- Fixed half of a clamp that holds a welding torch; a loose jaw in front closes on it.
- Torches 12.7 to 38 mm in diameter, all centred on the same middle plane.
- The jaw is drawn up on two M5 studs, 44 mm apart, screwed 10 mm into this part.
- Behind it lies an insulating plate, 26 mm high. Two M6 screws, 26 mm apart, come through and may enter up to 11 mm.
- An earthed screw head, 5.8 mm in radius, lies 26 mm above the middle of this part; keep 6 mm of air.
- Load: a 1.5 kg torch acting 74 mm below the middle, 1.1 N m.
- Heat from the torch neck, spatter.
- Needed: 1,500 a year.

One vee has to centre every torch. I choose an included angle of 120 degrees, 6 mm deep. A 38 mm torch then touches 9.5 mm from the middle, just inside the vee's 10.4 mm half width. A 12.7 mm one touches at 3.2 mm, outside the rounding at the bottom, which ends at 2.3 mm. A steeper vee would have to be deeper for the same range.

The block is 24 mm high, which leaves about 8 mm of air to the earthed screw and gives the torch a long seat against tipping. It is 54 mm wide, 5 mm beyond the stud centres, and 15.8 mm thick, so the M6 threads end before the front face. The studs clear the largest torch by 0.5 mm.

It is milled from 6061 and tapped from both sides. Aluminium is light on the swinging arm and stands the heat of the neck.

The model, in build123d:

```python
"""Clamp block. With the jaw it takes torches of 12.7 to 38."""

import math
from functools import cache
from build123d import *

UP = (0, 0, 1)
FRONT = (0, 1, 0)
BACK = (0, -1, 0)
SIDES = (-1, 1)
PITCH = {3: 0.5, 4: 0.7, 5: 0.8, 6: 1, 8: 1.25, 10: 1.5}  # metric coarse threads
DRILL_POINT = 0.3  # height of a 118 degree point, in diameters
STUD_SUNK = 10
JAW_HALF = 27
JAW_H = 24
JAW_BACK = 19
VEE_DEPTH = 6
POST_SPAN = 22
CLAMP_SCREW_X = 13
NECK_D = 16
VEE_APEX = NECK_D / 2 / math.sin(math.radians(60))
JAW_FACE = VEE_APEX - VEE_DEPTH


def at(point, up=UP, x=None):
    """A place whose z axis points along up."""
    return Location(Plane(origin=point, z_dir=up, x_dir=x))


def outline(points, radius=0):
    """A sketch through corner points; a third number rounds that corner."""
    with BuildSketch() as sketch:
        with BuildLine():
            Polyline(*[p[:2] for p in points], close=True)
        make_face()
        for p in points:
            if r := p[2] if len(p) > 2 else radius:
                fillet(sketch.vertices().sort_by_distance((*p[:2], 0))[0], r)
    return sketch.sketch


def along_z(sketch, z0, z1, mode=Mode.ADD):
    extrude(Plane.XY.offset(z0) * sketch, z1 - z0, dir=UP, mode=mode)


def turned(profile, mode=Mode.ADD):
    """Revolves (radius, z) points about z."""
    revolve(Plane.XZ * outline(profile), Axis.Z, mode=mode)


@cache
def hole_tool(profile):
    with BuildPart() as tool:
        turned([(0, 0), *profile, (0, profile[-1][1])] if profile[-1][0] else [(0, 0), *profile])
    return tool.part


def sink(points, out, profile):
    with Locations(*[at(p, out) for p in points]):
        add(hole_tool(tuple(profile)), mode=Mode.SUBTRACT)


def tapped(points, out, size, depth):
    """Blind threads, drilled two pitches deeper."""
    core, end = round(size - PITCH[size], 2), depth + 2 * PITCH[size]
    sink(points, out, [(size / 2, 0), (size / 2, -depth), (core / 2, -depth), (core / 2, -end), (0, -end - DRILL_POINT * core)])


def vee_section(side):
    """A jaw seen along the torch; side -1 is the one behind it."""
    mouth = VEE_DEPTH * math.tan(math.radians(60))
    points = [(-JAW_HALF, JAW_FACE, 1), (-mouth, JAW_FACE), (0, VEE_APEX, 4.5), (mouth, JAW_FACE), (JAW_HALF, JAW_FACE, 1), (JAW_HALF, JAW_BACK, 2), (-JAW_HALF, JAW_BACK, 2)]
    return outline([(p[0], side * p[1], *p[2:]) for p in points])


with BuildPart() as block:
    along_z(vee_section(-1), -JAW_H / 2, JAW_H / 2)
    tapped([(s * CLAMP_SCREW_X, -JAW_BACK, 0) for s in SIDES], BACK, 6, 11)
    tapped([(s * POST_SPAN, -JAW_FACE, 0) for s in SIDES], FRONT, 5, STUD_SUNK + 1)

result = block.part
```
